This is the body of a headphone earpiece. Origin: the centre of its tilt axis (x), with z toward the ear.

- A steel diaphragm, 42 mm across, lies at z = 15.5 and is clamped by a cap with an M44 × 1 thread.
- Two L-shaped poles, 14.2 mm tall and 10 mm wide, must end 0.30 mm below it, within 0.04. Their feet run from x = 4.5 to 17.5 each side, flat from x = 8, with an M2.5 screw at 13.
- Between them lies a magnet, 9 × 10 × 4 mm, its underside 3.5 mm above the feet's.
- Two 1.5 mm tilt pins end at x = ±20, inside a ring of 48 mm bore.
- Two live M2.5 terminal screws, out of a finger's reach.
- A cord bushing needs an 8 × 7.3 mm hole in a 1.6 mm panel.

A cord tug brings 50 N. Damp rooms. Yearly: 40,000.

The air gap rules the design. Rim and pole seats both face the ear, at z = 15.5 and 1.0, so one cutter skims them in one holding: 14.5 − 14.2 leaves 0.3 mm. The seats are raised 1.5 mm so that the cutter stays clear of the floor.

The material is compression-moulded phenolic, which insulates the terminals and stays stiff under the cap. The body is 45 mm across with a 2.5 mm floor and drafted walls. The thread is cut, and runs out into a 1.5 mm relief.

Ledges carry the magnet at z = 4.5, with ribs beside it. Pads thicken the wall behind the pin holes. The holes are 1.7 mm, full width down to 19.8 mm.

Terminal heads sit inside pillars, deep in 5.6 mm wells. Round the bushing's hole, a recess thins the floor to 1.6 mm.

The part in OpenSCAD (millimetres):

```openscad
// Case.

$fn = 96;

STEM_D = 4.5;
STEM_GAP = 0.5;
WIRE_H = (STEM_D - STEM_GAP) / 2;
RING_R = 24;
RING_OUT = RING_R + WIRE_H;
PIN_L = 6;
CASE_D = 45;
SHOULDER = 7.4;
DRAFT = 1.5;
BACK = -3;
FLOOR = -0.5;
RIM = 15.5;
RIM_CHAMFER = 0.9;
BORE_D = 39;
THREAD_D = 44;
RELIEF_W = 1.5;
RELIEF_D = 42.5;
PIN_HOLE = 1.7;
PIN_PLAY = 0.2;
PAD_X = 18;
PAD_L = 3;
PAD_W = 9;
PAD_TOP = 3;
PIN_SEAT = RING_OUT - PIN_L - PIN_PLAY;  // the pins' points centre the case in its ring
PIN_HOLE_END = PIN_SEAT - PIN_HOLE / 2 / tan(59);
POLE_W = 10;
POLE_T = 2;
POLE_BEND_R = 1.5;
FOOT_HOLE = 8.5;
POLE_SEAT = 1;  // height of the raised seats under the feet
POLE_SEAT_X = 8.5;  // inner edge of the seats
MAGNET_W = 9;
LEDGE_TOP = POLE_SEAT + POLE_T + POLE_BEND_R;  // the magnet lies above the poles' bends, wholly on their flats
RIB_L = 8;
RIB_T = 2;
RIB_H = 2;
LEDGE_W = 2;
SCREW_HOLE = 2.9;
SCREW_X = MAGNET_W / 2 + FOOT_HOLE;
HEAD_RECESS = 2.3;  // the pole screws' heads lie 0.2 under the back
TERMINALS = [[-7, 13.5], [7, 13.5]];
PILLAR_D = 10;
PILLAR_TOP = 7;
WELL_D = 5.6;  // live screw heads lie 5 deep in wells
WELL_TOP = 4;
CORD_Y = -14;
// cut-out of the stock strain relief bushing, which holds 60 N of pull; its head takes push, its flats twist
BUSH_HOLE = 8;
BUSH_FLATS = 7.3;
BUSH_PANEL = 1.6;
BUSH_HEAD = 11;
BUSH_SEAT = FLOOR - BUSH_PANEL;

eps = 0.01;

// Rounded foot of a drafted wall, whose sharp corner would be at [r, z].
function foot(r, z, draft, fillet, steps = 16) = [
    for (i = [0 : steps])
        let (a = -90 + (90 - draft) * i / steps)
        [r - fillet * tan((90 - draft) / 2) + fillet * cos(a), z + fillet + fillet * sin(a)]
];

module case_profile() {
    difference() {
        polygon(concat(
            [[0, BACK]],
            foot(CASE_D / 2 - (SHOULDER - BACK) * tan(DRAFT), BACK, DRAFT, 1.5),
            [
                [CASE_D / 2, SHOULDER],
                // a relief, as the threads are cut and not moulded
                [RELIEF_D / 2, SHOULDER],
                [RELIEF_D / 2, SHOULDER + RELIEF_W],
                [THREAD_D / 2, SHOULDER + RELIEF_W],
                [THREAD_D / 2, RIM - RIM_CHAMFER],
                [THREAD_D / 2 - RIM_CHAMFER, RIM],
                [0, RIM]
            ]
        ));
        // bore
        polygon(concat(
            [[-eps, FLOOR]],
            foot(BORE_D / 2 - (RIM - FLOOR) * tan(1), FLOOR, 1, 0.5),
            [[BORE_D / 2, RIM], [BORE_D / 2, RIM + eps], [-eps, RIM + eps]]
        ));
    }
}

// Drafted block that stands on the floor.
module block(l, w, top) {
    h = top - FLOOR + eps;
    inset = 2 * h * tan(DRAFT);
    translate([0, 0, FLOOR - eps])
        linear_extrude(height = h, scale = [(l - inset) / l, (w - inset) / w])
            square([l, w], center = true);
}

module pillar() {
    h = PILLAR_TOP - FLOOR + eps;
    translate([0, 0, FLOOR - eps])
        cylinder(h = h, r1 = PILLAR_D / 2, r2 = PILLAR_D / 2 - h * tan(DRAFT));
}

module terminal_hole() {
    h = WELL_TOP - BACK + eps;
    translate([0, 0, BACK - eps])
        cylinder(h = h, r1 = WELL_D / 2, r2 = WELL_D / 2 - h * tan(1));
    translate([0, 0, WELL_TOP - eps])
        cylinder(h = PILLAR_TOP - WELL_TOP + 2 * eps, d = SCREW_HOLE);
}

module pole_screw_hole() {
    translate([0, 0, BACK - eps]) {
        cylinder(h = PAD_TOP - BACK + eps, d = SCREW_HOLE);
        cylinder(h = HEAD_RECESS + eps, d = WELL_D);
    }
}

// cut-out for the bushing, in a recess that thins the floor
module bushing_cut_out() {
    translate([0, CORD_Y, BACK - eps]) {
        linear_extrude(height = FLOOR - BACK + 2 * eps)
            intersection() {
                circle(d = BUSH_HOLE);
                square([BUSH_HEAD, BUSH_FLATS], center = true);
            }
        cylinder(h = BUSH_SEAT - BACK + eps, r = BUSH_HEAD / 2 + 0.5);
    }
}

// The case before its thread is cut and its pin holes are drilled.
module case_moulding() {
    pad_x = PAD_X + PAD_L / 2;
    seat_l = PAD_X + PAD_L - POLE_SEAT_X;
    seat_x = POLE_SEAT_X + seat_l / 2;
    ledge_y = POLE_W / 2 + (RIB_T - LEDGE_W) / 2;
    rib_y = POLE_W / 2 + RIB_T / 2;

    difference() {
        union() {
            rotate_extrude($fn = 192) case_profile();

            // terminal pillars
            for (p = TERMINALS) translate(p) pillar();

            for (side = [-1, 1]) {
                // pads behind the pin holes
                translate([side * pad_x, 0]) block(PAD_L, PAD_W, PAD_TOP);
                // seats of the poles
                translate([side * seat_x, 0]) block(seat_l, PAD_W, POLE_SEAT);
                // ledges under the magnet
                translate([0, side * ledge_y]) block(RIB_L, LEDGE_W + RIB_T, LEDGE_TOP);
                // ribs beside it
                translate([0, side * rib_y]) block(RIB_L, RIB_T, LEDGE_TOP + RIB_H);
            }
        }

        for (p = TERMINALS) translate(p) terminal_hole();
        for (x = [-SCREW_X, SCREW_X]) translate([x, 0]) pole_screw_hole();
        bushing_cut_out();
    }
}

// pin hole, with the drill's point
module pin_hole() {
    rotate([0, 90, 0])
        rotate_extrude()
            polygon([
                [0, PIN_HOLE_END],
                [PIN_HOLE / 2, PIN_SEAT],
                [PIN_HOLE / 2, CASE_D],
                [0, CASE_D]
            ]);
}

difference() {
    case_moulding();
    pin_hole();
    mirror([1, 0, 0]) pin_hole();
}
```
